- Roof of a control box that slides into a bay under a hot table. 20 a year.
- Datum: the middle of the roof's front edge, and its top face. The bay is 2020 wide and leaves 4 above the box.
- Side walls, 2000 apart outside and 348 deep, are welded on. They have a front border of 30 and a back flange, which meet the roof's at the corners.
- The door opening starts 30 below the top.
- A flat back sheet is held by five 4.2 tapping screws, 450 apart, 12 below the top.
- Six jacks hang above, their heads 37 over the roof: 200 back, and 128 each side of x -780, 0 and 780. A spanner must reach them from inside the box.
- Those openings are closed from inside by plates, each with two M5 screws 120 either side of its middle, 103 back.

Jacks above a closed box would mean pulling the whole box out to level the table, so the roof gets three hand holes. Each is 330 x 110 and serves two jacks 256 apart, with 37 beyond each. The hole runs from 115 to 225 back, so most of it lies in front of the jacks, where the spanner swings.

The roof is one 1.5 mild steel sheet, laser-cut and folded twice: a 30 border down at the front, which frames the door opening, and a 20 flange at the back for the back sheet's screws. Both are mitred where they meet those of the side walls. The folds stiffen a span of 2 m and give the welds a clean corner.

The closing plates are screwed up from inside, where no one can hold a nut above, so the roof carries M5 clinch nuts. Their seats and the 3.2 pilots for the back are drilled in a jig after folding, so they match.

CAD program (FreeCAD, mm):

```python
"""Box top, drawn upside down: y runs back from the front edge, z down from the top face."""

import math
import FreeCAD as App
import Part
from FreeCAD import Vector

WIDTH = 1200
FRONT = -WIDTH / 2
SHEET, FOLD_R = 1.5, 3  # thickness, and the inside radius of both folds
ZONES, ZONE_PITCH = 5, 780
ZONE_X = [(i - (ZONES - 1) / 2) * ZONE_PITCH for i in range(ZONES)]
NOTCH_R = 8
BOX_L = 2000
BORDER = 30
BOX_DEPTH = 348
BACK_FLANGE = 20
BACK_SCREWS = 5
BACK_SCREW_PITCH = 450
BACK_SCREW_EDGE = 12
BACK_PILOT = 3.2
HATCH, HATCH_Y, HATCH_LAP, HATCH_SCREW_PITCH = (330, 110), -430, 24, 240  # hand holes in the roof, under the front jacks
CLINCH = {4: (5.4, 7.9, 2), 5: (6.4, 8.7, 2), 6: (8.7, 11, 4)}
SIDES = (-1, 1)


def slab(w, h, z0, z1, at=((0, 0),), r=0):
    """Rectangular pads or pockets between two levels."""
    pads = []
    for x, y in at:
        pad = Part.makeBox(w, h, z1 - z0, Vector(x - w / 2, y - h / 2, z0))
        if r:
            pad = pad.makeFillet(r, [e for e in pad.Edges if e.BoundBox.ZLength > (z1 - z0) / 2])
        pads.append(pad)
    return pads


def grid(dx, dy, nx, ny, x=0, y=0):
    return [(x + (i - (nx - 1) / 2) * dx, y + (j - (ny - 1) / 2) * dy) for i in range(nx) for j in range(ny)]


BACK_FIXINGS = grid(BACK_SCREW_PITCH, 0, BACK_SCREWS, 1, y=BACK_SCREW_EDGE)
HATCHES, HATCH_FIXINGS = [(x, HATCH_Y - FRONT) for x in ZONE_X[1:-1]], grid(HATCH_SCREW_PITCH, 0, 2, 1, y=-(HATCH[1] + HATCH_LAP) / 2)
HATCH_SCREWS = [(x + u, y + v) for x, y in HATCHES for u, v in HATCH_FIXINGS]


def wall_section(x):
    """The folded section of a wall, as a face across X."""
    bend = FOLD_R + SHEET
    front, back = bend, BOX_DEPTH - bend  # bend centres

    def line(a, b):
        return Part.LineSegment(Vector(x, *a), Vector(x, *b)).toShape()

    def arc(a, y, side, r, b):
        k = r * math.sqrt(0.5)
        return Part.Arc(Vector(x, *a), Vector(x, y + side * k, bend - k), Vector(x, *b)).toShape()

    inner = BOX_DEPTH - SHEET
    return Part.Face(Part.Wire([
        line((0, BORDER), (0, bend)),
        arc((0, bend), front, -1, bend, (front, 0)),
        line((front, 0), (back, 0)),
        arc((back, 0), back, 1, bend, (BOX_DEPTH, bend)),
        line((BOX_DEPTH, bend), (BOX_DEPTH, BACK_FLANGE)),
        line((BOX_DEPTH, BACK_FLANGE), (inner, BACK_FLANGE)),
        line((inner, BACK_FLANGE), (inner, bend)),
        arc((inner, bend), back, 1, FOLD_R, (back, SHEET)),
        line((back, SHEET), (front, SHEET)),
        arc((front, SHEET), front, -1, FOLD_R, (SHEET, bend)),
        line((SHEET, bend), (SHEET, BORDER)),
        line((SHEET, BORDER), (0, BORDER)),
    ]))


def box_wall(length, web):
    """A wall with its border and back flange, both mitred at the corners."""
    bend = FOLD_R + SHEET
    half = length / 2 - bend
    wall = wall_section(-half).extrude(Vector(2 * half, 0, 0))
    flat = Part.makeBox(web, BOX_DEPTH - 2 * bend, SHEET, Vector(-web / 2, bend, 0))
    wall = wall.fuse(flat).removeSplitter()
    for s in SIDES:
        corners = [Vector(s * half, 0, bend), Vector(s * half, 0, BORDER), Vector(s * (length / 2 - BORDER), 0, BORDER)]
        mitre = Part.Face(Part.makePolygon(corners + corners[:1]))
        wall = wall.cut(mitre.extrude(Vector(0, BOX_DEPTH, 0)))
    return wall


cuts = [Part.makeCylinder(BACK_PILOT / 2, SHEET, Vector(x, BOX_DEPTH, z), Vector(0, -1, 0)) for x, z in BACK_FIXINGS]
cuts += slab(*HATCH, 0, SHEET, HATCHES, NOTCH_R)
cuts += [Part.makeCylinder(CLINCH[5][0] / 2, SHEET, Vector(x, y, 0)) for x, y in HATCH_SCREWS]

result = box_wall(BOX_L, BOX_L).cut(cuts)
Part.show(result)
```
